The opening of a three-prong claw needs a fixed end, and a ring on its 32 mm cylindrical body is to give it. Measured with the prongs pointing up, from the claw's axis and the plane of the lower link pivots, three pairs of links, 7 mm wide with 3.4 mm between them, turn at radius 25 mm; each is 29 mm long and ends at the knee of a prong, 16.5 mm from the prong's own pivot at radius 12 mm and level with it when the claw is shut. The links must be stopped well before they lean inward by 16.6°, where link and prong fall in line and the claw would lock, yet the plunger needs at least 11 mm of stroke. The ring also retains a 35 mm collar that ends 3.3 mm above the pivot plane. Loads are light knocks, up to about 10 N per link, and up to 90 N from the collar if the claw snags; 3,000 a year, visible.

The ring's upper outer edge is what the links touch, so outside diameter and height together set the opening. Resting on the collar, a ring 6 mm high and 42 mm across stops the links at 3.5° of inward lean. That gives 12.2 mm of stroke and keeps 13° from the locking position. At 40 mm across they would reach 9.3°, so the diameter matters.

It is bored and parted off aluminium 6061-T6 tube and chromed for looks. The bore is 32.1 mm, with 0.3 mm chamfers, so it slides over the body without scraping it.

One radial M3 set screw fixes the ring, so its height can be set against the collar at assembly; its hold against 90 N is to be tested. The wall is 4.95 mm thick, which holds a 3 mm long screw below the surface.

CAD program (OpenSCAD, mm):

```openscad
// Stop ring. The links meet it when the claw is open, well before they come in line with the prongs' levers.
// z = 0 is the face that rests on the collar, 3.3 mm above the plane of the lower link pivots; the prongs are toward +z.

$fn = 96;

EDGE_BREAK = 0.3;
STOP_RING_D = 42;
RING_H = 6;
RING_BORE = 32.1;

r = STOP_RING_D / 2;
bore = RING_BORE / 2;
c = EDGE_BREAK;

// A cross hole from the axis outward, toward +x.
module radial_hole(diameter, height, length) {
    translate([0, 0, height])
        rotate([0, 90, 0])
            cylinder(d = diameter, h = length);
}

difference() {
    // Half the section of the ring, as radius and height.
    rotate_extrude()
        polygon([
            [bore + c, 0], [r, 0], [r, RING_H],
            [bore + c, RING_H], [bore, RING_H - c], [bore, c]
        ]);
    radial_hole(3, RING_H / 2, STOP_RING_D);
}
```
